For a small walking toy we need 200,000 wheels a year, each turning on a plain 2 mm axle beside a wooden leg. On its other face it carries a toothed disc, 23 mm across and 2.5 mm thick, which must turn with it and can pass on 0.11 N·m. The leg's hoof reaches 5.9 mm below the axle. In the wheel's own plane, a fixed round spacer of 10 mm stands with its centre 21 mm above the axle. Nothing may stick out toward the leg, which is only 0.3 mm away.

The rim has to stand outside the toothed disc at 11.5 mm radius and inside the spacer, whose edge comes within 16 mm of the axle. A 28 mm wheel sits between: the teeth stay 2.5 mm off the floor, the hoof 8.1, and the spacer 2 mm from the rim.

It is a plain disc, laser-cut from 2.5 mm plywood, with a 2.2 mm hole that runs on the axle.

Two screws, 16 mm apart, join the toothed disc to it. At 0.11 N·m each carries about 7 N. They come from the disc's side and are 4.5 mm long, so they end 0.5 mm under the face toward the leg. Only 2 mm of each is in the wheel. The pilot holes are therefore 1.8 mm in both plies, so that the thread holds in the disc as well.

The model, in build123d:

```python
"""Wheel."""

from build123d import *

SHEET = 2.5  # bought as 2.4 to 2.6, and set to each batch as measured
RUNNING_HOLE = 2.2
WHEEL_D = 28
TEETH = 16
TOOTH_ANGLE = 360 / TEETH
SCREW_CIRCLE, SCREW_ANGLE = 16, TOOTH_ANGLE / 2  # each screw stands under the middle of one of the toothed disc's 16 teeth, clear of the pawl that catches them
SCREW_PILOT = 1.8  # in both plies, which are pinched together while the screw goes in: the wheel alone would give it only two turns

with BuildPart() as wheel:
    with BuildSketch():
        Circle(WHEEL_D / 2)
        Circle(RUNNING_HOLE / 2, mode=Mode.SUBTRACT)
        with PolarLocations(SCREW_CIRCLE / 2, 2, SCREW_ANGLE):
            Circle(SCREW_PILOT / 2, mode=Mode.SUBTRACT)
    extrude(amount=SHEET)

result = wheel.part
```
